- Job: hang inside the hollow wheel of a small rolling toy and keep its head on top. It must give at least 95 g mm about the wheel's axis, toward -Y.
- Datum: the wheel's axis is Z. The axle pin's end bears at z = 0.
- Wheel room: 19.8 mm radius from z = -1 to 21, corners bevelled 1.6 mm. It turns round this part at up to about 210 rpm.
- Thrust collars, 4.5 mm radius, at z = -0.2 and 20.2.
- Far bore: 6.8 mm, PETG, z = 20.6 to 22.2. The wheel's side is at z = 23.6. This part runs in it.
- The arm's key enters from z = 0: x = -2.25 to 1.45, y = ±1.6, corners trimmed to an octagon 4.5 mm across flats. Two sprung prongs, splayed to y = ±1.85 when free, carry square barbs facing back at z = 16.35, reaching y = ±2.25, tips at 17.5. It must lock, without play in rotation.
- Dry rooms, no oil. 100 a year, no trimming of prints.

The moment has to come from plastic inside a 19.8 mm room, so I fill the lower half: a half drum of 18.8 mm radius and 20 mm width, 1 mm clear all round. In PLA, 2/3 × 18.8³ × 20 × 0.00124 is 110 g mm, and about 107 after bevels and hub. That holds only if it is printed practically solid.

It prints with the socket on the bed and the journal upright on top, so the journal is round and nothing needs support. The journal is 6.4 mm for the 6.8 mm bore, and ends 0.4 mm inside the wheel's side. A 4.5 mm radius hub meets the collars, which keeps the rubbing near the axis.

The socket follows the key with 0.1 mm a side. Its throat is 3.4 mm high, less than the splayed prongs, so they stay bent and take up the play. Ledges at 16.2 mm catch the barbs with 0.15 mm to spare. As the key is off centre, the weight fits only one way round.

The model, in FreeCAD:

```python
"""Counterweight. A half drum under its hub. The axis is Z, the near face lies on z = 0, and the drum hangs toward -Y."""

import math
import FreeCAD as App
import Part
from FreeCAD import Vector

LEAD_IN = 0.4  # on the far journal and the key's socket
ROOT_BLEND = 0.3  # at the foot of the far journal
BARB_LAND = 0.2  # the flat tip of every barb
BARB_RAMP = 30  # degrees, the lead-in of every barb
HALF_W = 13.6  # half the wheel's width
ROOM_R = 19.8
ROOM_W = 22
JOURNAL_D = 6.4
END_FLOAT = 0.4  # between the wheel's thrust collars and the weight
WEIGHT_GAP = 1  # all round the weight
WEIGHT_BEVEL = 1
HUB_R = 4.5  # the weight's hub and the wheel's thrust collars
WEIGHT_R = ROOM_R - WEIGHT_GAP
WEIGHT_W = ROOM_W - 2 * WEIGHT_GAP
BOSS_PROUD = 2.6
BOSS_END = HALF_W + BOSS_PROUD
PIN_L = BOSS_END - WEIGHT_W / 2
ARM_W = 4.5
FORK_PLAY = 0.1  # a side; the prongs are splayed to take it up
FORK_CATCH = 0.4  # each barb
LEDGE_PLAY = 0.15  # behind the barbs, so that they are sure to click
KEY_H = 3.2
KEY_W = 3.7  # off centre, so that the arm enters only opposite the weight
KEY_REACH = 22.4  # from the arm's bar, which lies PIN_L before the near face, to the ledges
KEY_PRELOAD = 0.15  # by which each prong stays bent, so that the head cannot lean in the key's play


def polygon(points):
    """The flat face with those corners."""
    return Part.Face(Part.makePolygon(points + points[:1]))


def octagon(across):
    """The octagon to which the key's socket is trimmed, by its width across flats."""
    r = across / 2 / math.cos(math.radians(22.5))
    angles = [math.radians(22.5 + 45 * i) for i in range(8)]
    return polygon([Vector(r * math.cos(a), r * math.sin(a), 0) for a in angles])


def run(rise, angle):
    """The length of a ramp."""
    return rise / math.tan(math.radians(angle))


def fork_room(width, reach, across, preload=0):
    """The socket for the key's two barbed prongs: a throat, two square ledges, and behind them a room of that width for the barbs."""
    barb_l = BARB_LAND + run(FORK_CATCH + preload, BARB_RAMP)
    throat, room = width / 2 + FORK_PLAY, across / 2
    end = reach + barb_l + 2 * LEDGE_PLAY
    return polygon([Vector(0, y, z) for y, z in (
        (-throat, 0), (throat, 0), (throat, reach), (room, reach),
        (room, end), (-room, end), (-room, reach), (-throat, reach))])


def keyed(outline, play):
    """The key's socket, along +Z: that outline, off centre in X and trimmed to an octagon."""
    front = outline.translated(Vector(-ARM_W / 2 - play, 0, 0))
    key = front.extrude(Vector(KEY_W + 2 * play, 0, 0))
    return key.common(octagon(ARM_W + 2 * play).extrude(Vector(0, 0, 2 * KEY_REACH)))


journal_r, top = JOURNAL_D / 2, WEIGHT_W / 2 + HALF_W - END_FLOAT
socket = keyed(fork_room(KEY_H, KEY_REACH, ARM_W + 2 * FORK_PLAY, KEY_PRELOAD), FORK_PLAY)

# Half drum with bevelled rims; its moment is twice that of arm and head
drum = polygon([Vector(x, 0, z) for x, z in (
    (0, 0), (WEIGHT_BEVEL - WEIGHT_R, 0), (-WEIGHT_R, WEIGHT_BEVEL),
    (-WEIGHT_R, WEIGHT_W - WEIGHT_BEVEL), (WEIGHT_BEVEL - WEIGHT_R, WEIGHT_W), (0, WEIGHT_W))])
drum = drum.revolve(Vector(0, 0, 0), Vector(0, 0, 1), 180)

# Hub, and the far journal, which ends just inside the wheel's side
hub = polygon([Vector(x, 0, z) for x, z in (
    (0, 0), (HUB_R, 0), (HUB_R, WEIGHT_W), (journal_r + ROOT_BLEND, WEIGHT_W), (journal_r, WEIGHT_W + ROOT_BLEND),
    (journal_r, top - LEAD_IN), (journal_r - LEAD_IN, top), (0, top))])
hub = hub.revolve(Vector(0, 0, 0), Vector(0, 0, 1), 360)

# Socket for the arm's key
weight = drum.fuse(hub).cut(socket.translated(Vector(0, 0, -PIN_L))).removeSplitter()
mouth = [e for e in weight.Edges if all(v.Point.Length < journal_r for v in e.Vertexes)]
weight = weight.makeChamfer(LEAD_IN, mouth)

result = weight
Part.show(result)
```
